Datum: rail surface z = 0, jaw's front face x = 0; screw axis at z = −30.

- Turns a vise screw's thrust, 22 kN, into a push on the moving jaw, forwards and down.
- Screw: Tr20×4, left-hand. Its flange must stop this part's rear end at x = 80, fully open; its thread ends 8 mm short of that flange. The screw's tip then reaches x = −60.
- Body: a channel 60 mm wide, floor at z = −51; rail undersides at z = −20.5, 39 mm apart. Fully open, the gap between the rails ends at x = 80.5 with 5.5 mm corner radii.
- Jaw: a half-ball's 16 mm flat, centred at x = 38, z = 7, facing back and up at 35° from upright. The room around it is 40 mm wide, with its roof at z = 20 and rear wall at x = 81. Before and behind that room, the jaw's tongues hang between the rails to z = −6. An M8 adjusting screw through the rear wall bears on this part's hook from behind, at x = 70, z = 9.
- The screw should feel no side load.
- Oil, chips, coolant; 3,000 a year.

The jaw pushes back 37 mm above the screw and lifts with half that force. To balance this, the rails must press down 20.5 × 37 / 10.2 ≈ 74 mm ahead of the half-ball; friction under them adds about 1 mm, which puts it at about x = −37. So the shoulders run forward to x = −43, and the screw is spared the side load.

The shape suits a sand casting in ductile iron, parted on the screw axis, if the hook is cast as a plain block: its nose overhangs the root by 10.5 mm and would not draw, so the slope and the root are milled. The shoulders are 56 mm wide with 0.1 mm play under the rails, and a 38.8 mm neck stops it turning.

The thread is 36 mm long: 22 kN on nine turns is 22 MPa, and 28 MPa fully open, with seven engaged. Ahead of it a 24 mm bore clears the screw and keeps the tap short. The last 6 mm are turned to 32 mm diameter, to pass the gap's rounded corners.

The hook's root has a 6.5 mm radius. I estimate 300 MPa there, and 320 at its edges, against a yield of about 380, the smallest margin, to be tested.

CAD program (CadQuery, mm):

```python
"""Wedge nut.

The solid's z = 0 is the screw's axis, 30 mm below the rail surface.
BODY_H, LIP_Z and SCREW_Z are heights over the body's underside; SEGMENT_Z, NECK_Z, SLOPE_TOP and HOOK_H are from the rail surface.
"""

from math import radians, tan
import cadquery as cq

STOCK = 3  # on the casting's rear end
DRAFT = 1.5
BODY_H = 64
RAIL_GAP = 39
LIP_Z = 43.5
SCREW_Z = 34
SLIDE_PLAY = 0.1
SEGMENT_X = 38
SEGMENT_Z = 7
WEDGE = 35
NUT_FRONT, NUT_REAR, NOSE_D, NOSE_L = -43, 80, 32, 6  # the lips bear down at about x = -37, so the screw takes no side load
SHOULDER_W, BARREL_R, NECK_Z = 56, 17, -10
HOOK_W, HOOK_END, HOOK_H, SLOPE_TOP, THROAT_R = 34, 70, 16, 13.5, 6.5
NUT_THREAD_L, NUT_BORE = 36, 24
AXIS_Z = SCREW_Z - BODY_H
LEAD = 4
THREAD_FLANK = 15
GROOVE_TIP = 1.45
NUT_MINOR, NUT_MAJOR = 16, 20.5


def slope_x(z):
    """Where the hook's slope lies at height z."""
    return SEGMENT_X + (SEGMENT_Z - z) * tan(radians(WEDGE))


def hook_front(low, high):
    """(x, z) down the nose and slope of the hook."""
    nose = slope_x(SLOPE_TOP)
    return [(nose, high), (nose, SLOPE_TOP), (slope_x(low), low)]


def rounded_rect(front, length, width):
    return cq.Sketch().push([(front + length / 2, 0)]).rect(length, width).reset().vertices().fillet(3)


def thread_grooves(tip_d, mouth_d, start, turns):
    """Left-hand trapezoidal groove about z, one solid a turn."""
    half = GROOVE_TIP / 2 + abs(mouth_d - tip_d) / 2 * tan(radians(THREAD_FLANK))
    helix = cq.Wire.makeHelix(LEAD, LEAD, tip_d / 2, lefthand=True)
    turn = (
        cq.Workplane("XZ")
        .polyline([(tip_d / 2, -GROOVE_TIP / 2), (mouth_d / 2, -half), (mouth_d / 2, half), (tip_d / 2, GROOVE_TIP / 2)])
        .close()
        .sweep(cq.Workplane(obj=helix), isFrenet=True)
    )
    return [turn.translate((0, 0, start + LEAD * i)) for i in range(turns)]


def nut_casting(top):
    """About the screw's axis, which is the parting line."""
    length = NUT_REAR + STOCK - NUT_FRONT
    shoulder = rounded_rect(NUT_FRONT, length, SHOULDER_W)
    keel = rounded_rect(NUT_FRONT + 1, length - 2, BARREL_R)
    lower = cq.Workplane("XY").placeSketch(shoulder, keel.moved(cq.Location(cq.Vector(0, 0, -BARREL_R)))).loft()
    return cq.Workplane("XY").placeSketch(shoulder).extrude(top, taper=DRAFT).union(lower)


lip = LIP_Z - SCREW_Z - SLIDE_PLAY
grooves = [
    groove.rotate((0, 0, 0), (0, 1, 0), 90)
    for groove in thread_grooves(NUT_MAJOR, NUT_MINOR - 0.5, NUT_REAR - NUT_THREAD_L - LEAD, NUT_THREAD_L // LEAD + 2)
]

# neck between the rails
neck = cq.Workplane("XY", origin=(NUT_FRONT + 0.5, 0, lip)).box(
    NUT_REAR - NUT_FRONT, RAIL_GAP - 2 * SLIDE_PLAY, NECK_Z - AXIS_Z - lip, centered=(False, True, False)
)

hook_points = hook_front(NECK_Z, HOOK_H) + [(0, NECK_Z), (0, NECK_Z - 1), (HOOK_END, NECK_Z - 1), (HOOK_END, HOOK_H)]
hook_profile = (
    cq.Sketch()
    .polygon(hook_points + hook_points[:1])
    .vertices(cq.selectors.NearestToPointSelector((slope_x(NECK_Z), NECK_Z, 0)))
    .fillet(THROAT_R)
)
hook = cq.Workplane("XZ", origin=(0, 0, -AXIS_Z)).placeSketch(hook_profile).extrude(HOOK_W / 2, both=True)

rear = cq.Workplane("YZ", origin=(NUT_REAR, 0, 0))
rear_stock = rear.rect(2 * SHOULDER_W, 2 * SHOULDER_W).extrude(2 * STOCK)
# turned nose
nose_ring = rear.circle(SHOULDER_W).circle(NOSE_D / 2).extrude(-NOSE_L)

step = NUT_REAR - NUT_THREAD_L
bore = (
    cq.Workplane("XY")
    .polyline([
        (NUT_FRONT, 0), (NUT_REAR, 0), (NUT_REAR, NUT_MINOR / 2 + 1), (NUT_REAR - 1, NUT_MINOR / 2), (step, NUT_MINOR / 2),
        (step - (NUT_BORE - NUT_MINOR) / 2 * tan(radians(20)), NUT_BORE / 2), (NUT_FRONT, NUT_BORE / 2),
    ])
    .close()
    .revolve(360, (0, 0, 0), (1, 0, 0))
)

nut = nut_casting(lip).union(neck).union(hook).cut(rear_stock).cut(nose_ring).cut(bore)
for groove in grooves:
    nut = nut.cut(groove)

result = nut
```
